Design the front wall of the power-electrics tier of an indoor robot vehicle, 100 a year. It stands on a 4 mm steel floor, 470 mm wide, whose front corners are cut at 45° by 50 mm. Measured from the vehicle's centre and the floor's top face, the front is at y = 420, and the removable side covers end at y = 199.6. A top plate lies at z = 92 on separate posts, which alone must carry it and the arm above.

Three controls sit at z = 45. Seen from outside, a battery isolator with a 22 mm neck is 40 mm left of centre, an M22 charging socket 40 mm right, and an M16 push button 90 mm right. The isolator's body behind the wall is 50 mm across. The wall sees hand forces and dry indoor air.

One strip of 2 mm DC01 steel makes the front, both chamfers and both side returns. It is laser-cut with its control holes and then folded at four 45° bends of 2 mm inside radius. This needs no special tool and leaves no welded corner in view. It is coated after it has been welded to the floor.

The wall is 91.5 mm high in a 92 mm space. The 0.5 mm gap keeps the top plate on its posts, so the thin sheet is never clamped.

The returns stop at y = 200.4, which leaves 0.8 mm to the side covers for coating and fitting.

The holes are 22.3 mm for the isolator and socket and 16.3 mm for the button, so each neck has 0.3 mm of play. The isolator and socket are 80 mm apart, which leaves 55 mm from the edge of the isolator's body to the socket's axis for nuts and wiring.

The model, in CadQuery:

```python
"""Band front. z is measured from the ground, 276 mm below the top face of the steel floor."""

import math
import cadquery as cq

WIDTH, LENGTH, CORNER = 470, 840, 50
SKIN, SKIN_R, SEAM = 2, 2, 0.8  # painted sheet, its inside bend radius, the gap round a flush panel
BAND_Z = 272
TOP_PLATE_Z = 368
FLOOR_T = 4
FLOOR_TOP = BAND_Z + FLOOR_T
SIDE_X, END_Y = WIDTH / 2, LENGTH / 2
COVER_Y = 200
SERVICE_Z, ISOLATOR, SOCKET, RELEASE = 321, (-40, 0), (40, 0), (90, 0)  # in the band's front wall

SERVICE_FACE = cq.Plane(origin=(0, END_Y, SERVICE_Z), xDir=(-1, 0, 0), normal=(0, 1, 0))


def end_block(inset, r, z0, z1):
    """Solid block inside the end wall's outline, moved in by inset, its bends rounded to r."""
    x, y = SIDE_X - inset, END_Y - inset
    shift = inset * math.tan(math.radians(22.5))
    bend_x, bend_y = SIDE_X - CORNER - shift, END_Y - CORNER - shift
    back_y = COVER_Y + SEAM / 2
    path = [(x, back_y), (x, bend_y), (bend_x, y), (-bend_x, y), (-x, bend_y), (-x, back_y)]
    return (
        cq.Workplane("XY", origin=(0, 0, z0))
        .polyline(path)
        .close()
        .extrude(z1 - z0)
        .edges("|Z and (not <Y)")
        .fillet(r)
    )


def end_wall(z0, z1):
    return end_block(0, SKIN_R + SKIN, z0, z1).cut(end_block(SKIN, SKIN_R, z0, z1))


result = (
    end_wall(FLOOR_TOP, TOP_PLATE_Z - 0.5)
    .copyWorkplane(cq.Workplane(SERVICE_FACE))
    .pushPoints([ISOLATOR, SOCKET])
    .hole(22.3, SKIN)
    .copyWorkplane(cq.Workplane(SERVICE_FACE))
    .pushPoints([RELEASE])
    .hole(16.3, SKIN)
)
```
